- Front corner post, on the left, of a tall pallet stacker. It frames the mouth and leads in pallets up to 60 mm off line.
- Datum: outer front corner at the post's foot; inward, back and up from there.
- Pallets rub on a face 242 mm inward. A wall continues it from 266 mm back.
- Three side rails, 120 mm high, begin 10 mm back and lie 4 mm inside the outer face, with middles at 60, 1,430 and 2,130 mm.
- A 40 mm square bar at 2,262 mm begins 170 mm back, also 4 mm inside.
- Loose covers close the outer side from 32 mm back, up to 2,090 mm, and lift 15 mm to come off.
- Two light beams cross the mouth 31 mm back, at 35 and 170 mm.
- The guide sheet for the top pallets ends at 2,905 mm.
- Rails bring about 1 kN sideways; pallets knock the front. Indoors.
- 20 a year.

The post has to be a smooth lead-in, a corner of the frame and a housing, so I fold it from one 4 mm S235 sheet, 2,936 mm long. Three bends give a 210 mm outer flange, a 170 mm front, a bevel at 60 degrees and an inner flange. The bevel moves the edge 72 mm inward, more than the 60 mm asked for. The inner flange ends 260 mm back, 6 mm short of the wall.

Up to 2,107 mm the outer flange is cut back to a 30 mm lip. It still laps the rails by 20 mm, and leaves the covers 2 mm at their highest. Above that the full flange laps the upper bar by 40 mm.

The beams pass through 20 mm holes square to the bevel, which leaves a window about 15 mm wide along the beam. Laser and press brake need no tooling of their own.

CAD program (FreeCAD, mm):

```python
"""Tall left column."""

import math
import FreeCAD as App
import Part
from FreeCAD import Vector

TALL_HEIGHT = 2950
COLUMN_T = 4
PLATE_T = 10
RAIL = (40, 120, 4)
HALF = 670
MOUTH = 428
COLUMN_FACE, COLUMN_SIDE, COLUMN_DEPTH, COLUMN_LIP, BEVEL = 170, 210, 260, 30, 60
BEVEL_X = HALF - MOUTH - COLUMN_FACE
BEVEL_Y = BEVEL_X * math.tan(math.radians(BEVEL))
COLUMN_LINE = [(0, COLUMN_SIDE), (0, 0), (-COLUMN_FACE, 0), (MOUTH - HALF, BEVEL_Y), (MOUTH - HALF, COLUMN_DEPTH)]
COLUMN_R = 4
SIGHT_D, PHOTOCELL_ALONG, PHOTOCELL_Z = 20, 36, (45, 180)  # holes for the light beams, along the bevel from the front face
WALL_TOP = 2200
RAIL_Z = (PLATE_T + RAIL[1] / 2, 1440, WALL_TOP - RAIL[1] / 2)
SCREW_ROW = 48
COVER_GAP = 2
COVER_EDGE = 8
COVER_LIFT = 15
UPPER_COVER = (RAIL_Z[1] + SCREW_ROW, RAIL_Z[2] - SCREW_ROW)
COLUMN_NOTCH = UPPER_COVER[1] + COVER_EDGE + COVER_LIFT + COVER_GAP
COLUMN_LENGTH = TALL_HEIGHT - PLATE_T - COLUMN_T

BEVEL_WAY = Vector(-math.cos(math.radians(BEVEL)), math.sin(math.radians(BEVEL)), 0)
BEVEL_IN = Vector(BEVEL_WAY.y, -BEVEL_WAY.x, 0)
PHOTOCELL_AT = Vector(-COLUMN_FACE, 0, 0) + BEVEL_WAY * PHOTOCELL_ALONG


def rounded_line(points, radius):
    """Edges of an open line through the points, with an arc at each bend."""
    edges = []
    start = points[0]
    for a, p, b in zip(points, points[1:], points[2:]):
        to_a = (a - p).normalize()
        to_b = (b - p).normalize()
        half_angle = to_a.getAngle(to_b) / 2
        first = p + to_a * (radius / math.tan(half_angle))
        last = p + to_b * (radius / math.tan(half_angle))
        middle = p + (to_a + to_b).normalize() * (radius / math.sin(half_angle) - radius)
        edges.append(Part.LineSegment(start, first).toShape())
        edges.append(Part.Arc(first, middle, last).toShape())
        start = last
    edges.append(Part.LineSegment(start, points[-1]).toShape())
    return edges


def folded_section(line, thickness, radius):
    """Section of a sheet whose outside follows the line, which turns right at each bend."""
    outside = [Vector(x, y, 0) for x, y in line]
    ways = [(b - a).normalize() for a, b in zip(outside, outside[1:])]
    inward = [Vector(w.y, -w.x, 0) for w in ways]
    mitres = [inward[0], *((a + b) * (1 / (1 + a.dot(b))) for a, b in zip(inward, inward[1:])), inward[-1]]
    inside = [p + m * thickness for p, m in zip(outside, mitres)]
    edges = rounded_line(outside, radius + thickness)
    edges.append(Part.LineSegment(outside[-1], inside[-1]).toShape())
    edges += rounded_line(inside[::-1], radius)
    edges.append(Part.LineSegment(inside[0], outside[0]).toShape())
    return Part.Face(Part.Wire(edges))


shell = folded_section(COLUMN_LINE, COLUMN_T, COLUMN_R).extrude(Vector(0, 0, COLUMN_LENGTH))
shell = shell.cut(Part.makeBox(4 * COLUMN_T, COLUMN_SIDE, COLUMN_NOTCH - PLATE_T, Vector(-2 * COLUMN_T, COLUMN_LIP, 0)))
for z in PHOTOCELL_Z:
    base = PHOTOCELL_AT + Vector(0, 0, z - PLATE_T) - BEVEL_IN * (1.5 * COLUMN_T)
    shell = shell.cut(Part.makeCylinder(SIGHT_D / 2, 3 * COLUMN_T, base, BEVEL_IN))

result = shell.mirror(Vector(0, 0, 0), Vector(1, 0, 0))
Part.show(result)
```
